A 12 V backup battery sits in a shallow pan on the vehicle's equipment tray and needs something across its top to hold it down. One per vehicle, 200 a year.

The battery is 98 mm wide, 151 mm long and 95 mm high, and weighs 3.6 kg. From the middle of its top, two M6 screws run down to the tray at 88 mm to either end, on the long centre line. Its two terminals are 14 mm across, stand 8 mm high and lie 32 mm to either side of that line, 60 mm toward one end. Keep at least 10 mm from them.

It must hold the battery through a 4 g bump, and stand about 500 N of clamping at each screw. The tray is outdoors under the body, in damp air.

A 4 g bump lifts the battery with only 3.6 × 9.81 × 4 = 141 N, so the tightening of the screws decides the thickness.

Each screw stands 12.5 mm beyond the battery's end. At 500 N it bends the bar over that edge with 6.25 N m. A strip 20 mm wide and 4 mm thick sees 117 MPa, half the yield of S235. At 2 mm it would see about 470 MPa and stay bent.

The 20 mm width leaves 15 mm to each terminal. The bar is 196 mm long, which leaves 10 mm beyond each hole's centre, and the 7 mm holes give the M6 screws some play. The corners are rounded to 4 mm.

It is a flat laser-cut blank with no folds, zinc-plated against the damp.

The model, in build123d:

```python
"""Backup bar."""

from build123d import *

PLATE = 4
BACKUP_SCREWS = [(0, -88), (0, 88)]
CUT = Mode.SUBTRACT
ON_BASE = (Align.CENTER, Align.CENTER, Align.MIN)


def rod(d, start, end, mode=Mode.ADD):
    """A boss or a hole between two points."""
    run = Vector(end) - Vector(start)
    with Locations(Plane(start, z_dir=run)):
        Cylinder(d / 2, run.length, align=ON_BASE, mode=mode)


def holes(d, spots, z0, z1):
    for x, y in spots:
        rod(d, (x, y, z0), (x, y, z1), CUT)


def block(xs, ys, zs, corner=0, mode=Mode.ADD):
    """A pad or a pocket between limits, with its upright edges rounded."""
    with BuildSketch(Plane.XY.offset(zs[0])) as plan:
        with Locations((sum(xs) / 2, sum(ys) / 2)):
            Rectangle(xs[1] - xs[0], ys[1] - ys[0])
        if corner:
            fillet(plan.vertices(), corner)
    extrude(plan.sketch, zs[1] - zs[0], mode=mode)


def both(half):
    return -half, half


w = 20
length = 2 * BACKUP_SCREWS[1][1] + 20
t = PLATE
corner = 4
hole = 7
spots = BACKUP_SCREWS

with BuildPart() as plate:
    block(both(w / 2), both(length / 2), (0, t), corner)
    holes(hole, spots, 0, t)

result = plate.part
```
